This is the underside of a spraying drone's nose: it sheds spray and wash water from the electronics. The datum is the middle of the front cross member's top face. A deck lies at that height, with M3 threads 150 mm ahead and 110 mm to each side, and 96 mm ahead and 120 mm to each side. Below it hangs a sealed case, from 69 to 202 mm ahead, 95 mm to each side and 43 mm deep. The member is 52 mm wide and 38 mm high; cables cross behind it down to 65 mm, and one 2.5 mm lead down to 68 mm where it leaves the shell on the right. An upper shell meets this one at datum height, about 228 mm wide at the nose's face, 228 mm ahead, and 291 mm wide near the member. Half of a light frame is trapped at the front: flange 220 x 46 x 2 mm, front face 225 mm ahead, visible opening 216 x 42 mm. Side plates stand 150 mm out, and the battery 54 mm behind. About 45 mm ahead, the leg sockets on these plates bulge in to 138 mm from the middle, from 57 mm down. It must come off forward with the cables in place. 1,000 a year.

Nothing here carries load, so it is a thin skin: ASA for sunlight, 2.2 mm thick, injection moulded. It bellies to 87 mm below the datum, clear of the case and cables, and is 291 mm wide at most, between the side plates. Its corners, rounded by up to 58 mm, pass the leg sockets with about 4 mm to spare.

Every opening in the walls runs out to the rim: half the light's window, the gap over the cross member, and a deeper one behind it that reaches 70 mm down. That lets the shell slide off forward under the cables, and the mould opens in one direction without slides. The side walls lean 3° for release. The deeper opening clears the lead on the right by 2 mm; at 66 mm, enough for the other cables, its edge would stand 2 mm into that lead and rub on it.

Four wells lead a hex key up through the belly to M3 screws that bear just under the deck. Ribs behind and round the window trap the light frame's flange, so it needs no screws of its own. Two 5 mm holes at the belly's lowest line let water out.

The part in CadQuery (millimetres):

```python
"""Lower shell."""

from math import hypot, radians, tan
import cadquery as cq

CLEAR = {3: 3.4}  # ISO 273 medium
DRAFT = 1


def lean(height, angle=DRAFT):
    return height * tan(radians(angle))


def block(x0, x1, y0, y1, z0, z1, taper=0):
    """A rectangle at z0, raised or sunk to z1."""
    if taper < 0:  # drawn from the wide end
        grow = lean(abs(z1 - z0), -taper)
        return block(x0 - grow, x1 + grow, y0 - grow, y1 + grow, z1, z0, -taper)
    return (
        cq.Workplane("XY", origin=((x0 + x1) / 2, (y0 + y1) / 2, z0))
        .rect(x1 - x0, y1 - y0)
        .extrude(z1 - z0, taper=taper)
    )


def peg(at, along, d, length, taper):
    """A round boss or cored hole that starts d across."""
    cone = cq.Solid.makeCone(d / 2, d / 2 - lean(length, taper), length, cq.Vector(*at), cq.Vector(0, 0, along))
    return cq.Workplane(obj=cone)


MEMBER_W = 52
MEMBER_H = 38
NOSE_FACE, NOSE_BACK, BACK_R, SHELL_WALL, SHELL_DRAFT = -228, 32, 3.5, 2.2, 3
NOSE_ROWS = [  # x, half width, depth, corner
    (-230, 113, 26, 23),
    (-195, 127, 47, 36),
    (-150, 139, 70, 49),
    (-100, 145, 85, 58),
    (-40, 146, 87, 58),
    (34, 145, 79, 48),
]
FACE_HALF, FACE_H, NOSE_HALF, BELLY = 108, 21, 145.5, 87
WELLS = [(x, s * y) for x, y in ((-150, 110), (-96, 120)) for s in (1, -1)]
DRAINS = [(-60, s * 45) for s in (1, -1)]  # at the belly's lowest line
BEZEL_X = NOSE_FACE + 3


def arch(x, half, high, corner):
    """A section across the shell, hanging from the parting, with round lower corners."""
    low = half - lean(high, SHELL_DRAFT)
    foot = cq.Wire.makePolygon(
        [cq.Vector(x, y, z) for y, z in ((-low, -high), (low, -high), (half, 0), (-half, 0))], close=True
    )
    return foot.fillet2D(corner, [v for v in foot.Vertices() if v.Center().z < -1])


def nose_body(inset):
    rows = NOSE_ROWS
    near = [(rows[max(k - 1, 0)], rows[min(k + 1, len(rows) - 1)]) for k in range(len(rows))]
    steep = [[hypot(1, (b[i] - a[i]) / (b[0] - a[0])) for i in (1, 2)] for a, b in near]
    sections = [
        arch(x, half - inset * u, high - inset * v, corner - inset * v)
        for (x, half, high, corner), (u, v) in zip(rows, steep)
    ]
    limits = block(
        NOSE_FACE + inset, NOSE_BACK - inset, inset - NOSE_HALF, NOSE_HALF - inset, 0, inset - BELLY, taper=DRAFT
    )
    return (
        cq.Workplane(obj=cq.Solid.makeLoft(sections))
        .intersect(limits)
        .edges()
        .filter(lambda e: e.Center().x > NOSE_BACK - inset - 2 and e.Center().z < -1)
        .fillet(BACK_R - inset)
    )


def nose_notches():
    """Openings in the shell's walls, all open toward the parting."""
    front = cq.Solid.extrudeLinear(arch(NOSE_FACE - 3, FACE_HALF, FACE_H, FACE_H - 2), [], cq.Vector(7, 0, 0))
    return (
        cq.Workplane(obj=front)
        .union(block(-MEMBER_W / 2 - 2.5, 60, -170, 170, 0, -MEMBER_H - 0.5, taper=SHELL_DRAFT))
        .union(block(4, 60, -170, 170, 0, -70, taper=SHELL_DRAFT))  # the shell slides off forward under the cables
    )


inside = cq.Workplane("XY")
for x, y in WELLS:
    inside = inside.union(peg((x, y, 0), -1, 11, 100, -DRAFT))
for y in (-60, 60):  # stops behind the light frame's flange, and under it
    inside = inside.union(block(BEZEL_X + 2.2, BEZEL_X + 8, y - 1, y + 1, -22.2, -40, taper=-DRAFT))
    inside = inside.union(block(NOSE_FACE + 1, BEZEL_X + 2.3, y - 1, y + 1, -(FACE_H + 2.15), -40, taper=-DRAFT))
for s in (1, -1):  # and at its ends
    y0, y1 = sorted((s * (FACE_HALF + 2.2), s * 130))
    inside = inside.union(block(NOSE_FACE + 1, BEZEL_X + 1.2, y0, y1, 0, -40, taper=-DRAFT))
inside = inside.intersect(nose_body(SHELL_WALL / 2))

part = nose_body(0).cut(nose_body(SHELL_WALL)).union(inside).cut(nose_notches())
for x, y in WELLS:
    part = part.cut(peg((x, y, -SHELL_WALL), -1, 7, 100, -DRAFT))
part = part.cut(cq.Workplane("XY").pushPoints(WELLS).circle(CLEAR[3] / 2).extrude(-SHELL_WALL))
for x, y in DRAINS:
    part = part.cut(peg((x, y, -BELLY - 1), 1, 5, 6, 3))

result = part
```
